We need the shaft of a drone's outrunner motor, 120 a year. Heights count up from the motor's mounting face.

- Two bearings with 10 mm bores sit at 3 to 9 mm and at 21 to 27 mm.
- The aluminium rotor bell has a 10 mm bore from 27 to 40 mm and must stay fixed on the shaft.
- The propeller hub stands on the bell at 40 mm and has a 14 mm bore, to be centred by the shaft.
- From below, an M6 x 10 screw with a 1.6 mm washer pulls the lower bearing's inner ring against the stack.

The propeller lifts the bell with up to 110 N at 5,600 rpm. Its torque goes from bell to hub through their own screws, not through the shaft. Dew gets to it.

The shaft guides the rotor and holds it down; it transmits no drive torque. I turn it from 303 stainless bar, which resists the dew and cuts cleanly.

The journal is 9.99 mm, so both bearings slide on. Above 27 mm it grows to 10.03 mm, a press fit in the bell. The lift doesn't rely on that fit: a head 13.96 mm across and 3 mm high lies on top of the bell and holds it down. The same head centres the propeller hub with 0.04 mm of play.

The lower end stops at 3.5 mm, half a millimetre inside the bearing, so the washer pulls on the ring and not on the shaft. The M6 thread is 10 mm deep and takes about 8 mm of screw. Journal, press seat and head are turned in one chucking, to run true to each other.

The model, in OpenSCAD:

```openscad
// Motor shaft.

$fn = 96;

LEAD_IN = 0.5;
BEARING_W = 6;
BEARINGS_Z = [3, 21];
BELL_TOP = 40;
SHAFT_JOURNAL = 9.99;
SHAFT_PRESS = 10.03;
SHAFT_HEAD = 13.96;
SHAFT_HEAD_H = 3;
SHAFT_END = 3.5;
SHAFT_THREAD = 10;
SHAFT_DRILL = 14;
eps = 0.01;

step = BEARINGS_Z[1] + BEARING_W;
top = BELL_TOP + SHAFT_HEAD_H;

// A hole up from the shaft's lower end.
module hole(d, depth) {
    translate([0, 0, SHAFT_END - eps])
        cylinder(d = d, h = depth + eps);
}

difference() {
    // Revolves a section of (radius, z) about z.
    rotate_extrude()
        polygon([
            [0, SHAFT_END],
            [SHAFT_JOURNAL / 2 - LEAD_IN, SHAFT_END],
            [SHAFT_JOURNAL / 2, SHAFT_END + LEAD_IN],
            [SHAFT_JOURNAL / 2, step],
            [SHAFT_PRESS / 2, step],
            [SHAFT_PRESS / 2, BELL_TOP],
            [SHAFT_HEAD / 2, BELL_TOP],
            [SHAFT_HEAD / 2, top - LEAD_IN],
            [SHAFT_HEAD / 2 - LEAD_IN, top],
            [0, top]
        ]);
    hole(6, SHAFT_THREAD);
    hole(5, SHAFT_DRILL);
}
```
